- Keeps a small crown gear at the right distance from its motor pinion, inside a robot's finger joint, and takes the gear's end thrust.
- It sits on a 1.99 mm hardened shaft, between the gear's back, which is flat and unbroken out to 7 mm across, and an aluminium cheek with a 3.4 mm hole round the shaft.
- The gap is 2.2 mm nominal. It varies with the machining of gear and cheek, and the tooth mesh must be set to about 0.02 mm at assembly.
- The gear turns at up to 1,290 rpm, either way; thrust about 1 N at stall.
- Greased at assembly, open to room air.
- 70 a year.

Tight tolerances on cheek, gear and motor seat together would cost more than a choice of bushes. So this small ring takes up the error: it is turned in lengths that step by 0.02 mm around 2.2 mm, and the fitter picks the one that gives a free mesh.

Phosphor bronze runs well against the hardened shaft and needs no treatment after turning and reaming. The 2.03 mm bore leaves 0.04 mm of running clearance. One end of the bore has a 0.15 mm lead, which helps it onto the shaft.

The outside is 4.6 mm, inside the flat on the gear's back and larger than the cheek's 3.4 mm hole. That leaves a ring of 7.5 mm² against the cheek, so 1 N of thrust presses with only 0.13 MPa.

The model, in OpenSCAD:

```openscad
// Crown bush.

$fn = 96;

PIN_RUN = 2.03;
GEAR_LEAD = 0.15;
BUSH_D = 4.6;
CROWN_WEB = [1.9, 2.5];
CHEEKS = [-5.8, 4.7];

length = CHEEKS[1] - CROWN_WEB[1];

rotate_extrude()
    polygon([
        [PIN_RUN / 2 + GEAR_LEAD, 0],
        [BUSH_D / 2, 0],
        [BUSH_D / 2, length],
        [PIN_RUN / 2, length],
        [PIN_RUN / 2, GEAR_LEAD]
    ]);
```
